Two short crossbars carry the water tank of a home rowing machine, and each ends in an open sawn tube near the floor, where shoes, vacuum cleaners and mop water reach it. We need something to close that end. The tube is 60 × 30 mm outside with a 1.5 mm wall; its corners are rounded 3 mm outside and 1.5 mm inside, and nothing sits inside it within 30 mm of the cut. The closure should go in with a push or a mallet, stay there when knocked, and leave no sharp edge. With two on each machine we need 6,000 a year.

The plug has to hold itself in a sawn tube, so it needs a soft grip that forgives the bore's tolerance. I mould it in TPE. A 3 mm flange of 60 × 30 mm covers the cut edge flush with the tube's outside.

The body goes 12 mm deep and measures 57.08 × 27.08 mm, practically the size of the 57 × 27 mm bore. Two barbs round it stand 0.5 mm a side beyond the bore and do the gripping. Their 18° lead lets them slide in, and their square backs resist pulling out.

The body is hollow, with walls of 2.3 to 2.5 mm, so the barbs can give. That also keeps the section close to the flange's thickness for moulding. The mould parts at the flange. The core of the hollow stands in the same half as the barbs and must draw back first, to give the walls room to bend inward; the material is then soft enough for the barbs to spring out of the cavity.

CAD program (FreeCAD, mm):

```python
"""Arm plug."""

import math

import FreeCAD as App
import Part
from FreeCAD import Vector

TUBE_R = 3  # corners of the rectangular tubes
BASE_H = 30
BASE_WALL = 1.5
SPINE_W = 60
PLUG_FLANGE, PLUG_DEPTH, PLUG_GRIP, BARBS = 3, 12, 0.5, (-9, -4)
w = SPINE_W
h = BASE_H
wall = BASE_WALL


def rounded_rect(width, height, radius, depth, z):
    box = Part.makeBox(width, height, depth, Vector(-width / 2, -height / 2, z))
    uprights = [e for e in box.Edges if abs(e.tangentAt(e.FirstParameter).z) > 0.9]
    return box.makeFillet(radius, uprights)


def tapered_rect(width, height, radius, depth, taper):
    """Rounded rectangle on z = 0 that narrows upwards, with conical corners."""
    inset = depth * math.tan(math.radians(taper))
    x, y = width / 2, height / 2
    cx, cy = x - radius, y - radius  # corner centres

    along_x = Part.makePolygon([
        Vector(-x, -cy, 0),
        Vector(x, -cy, 0),
        Vector(x - inset, -cy, depth),
        Vector(-x + inset, -cy, depth),
        Vector(-x, -cy, 0),
    ])
    along_y = Part.makePolygon([
        Vector(-cx, -y, 0),
        Vector(-cx, y, 0),
        Vector(-cx, y - inset, depth),
        Vector(-cx, -y + inset, depth),
        Vector(-cx, -y, 0),
    ])
    core = Part.Face(along_x).extrude(Vector(0, 2 * cy, 0))
    parts = [Part.Face(along_y).extrude(Vector(2 * cx, 0, 0))]

    for px, py, angle in ((cx, cy, 0), (-cx, cy, 90), (-cx, -cy, 180), (cx, -cy, 270)):
        corner = Part.makeCone(radius, radius - inset, depth, Vector(0, 0, 0), Vector(0, 0, 1), 90)
        corner.Placement = App.Placement(Vector(px, py, 0), App.Rotation(Vector(0, 0, 1), angle))
        parts.append(corner)

    return core.multiFuse(parts).removeSplitter()


flange = rounded_rect(w, h, TUBE_R, PLUG_FLANGE, 0)

plug = rounded_rect(
    w - 2 * wall + 0.08, h - 2 * wall + 0.08, TUBE_R - wall + 0.04, PLUG_DEPTH, -PLUG_DEPTH
)
body = flange.fuse(plug)

for z in BARBS:
    barb = tapered_rect(
        w - 2 * (wall - PLUG_GRIP), h - 2 * (wall - PLUG_GRIP), TUBE_R - wall + PLUG_GRIP, 1.5, 18
    )
    barb.Placement = App.Placement(Vector(0, 0, z), App.Rotation(Vector(1, 0, 0), 180))
    body = body.fuse(barb)

cavity = tapered_rect(w - 2 * wall - 4.5, h - 2 * wall - 4.5, 1, PLUG_DEPTH, 1)
cavity.translate(Vector(0, 0, -PLUG_DEPTH))

result = body.cut(cavity).removeSplitter()
Part.show(result)
```
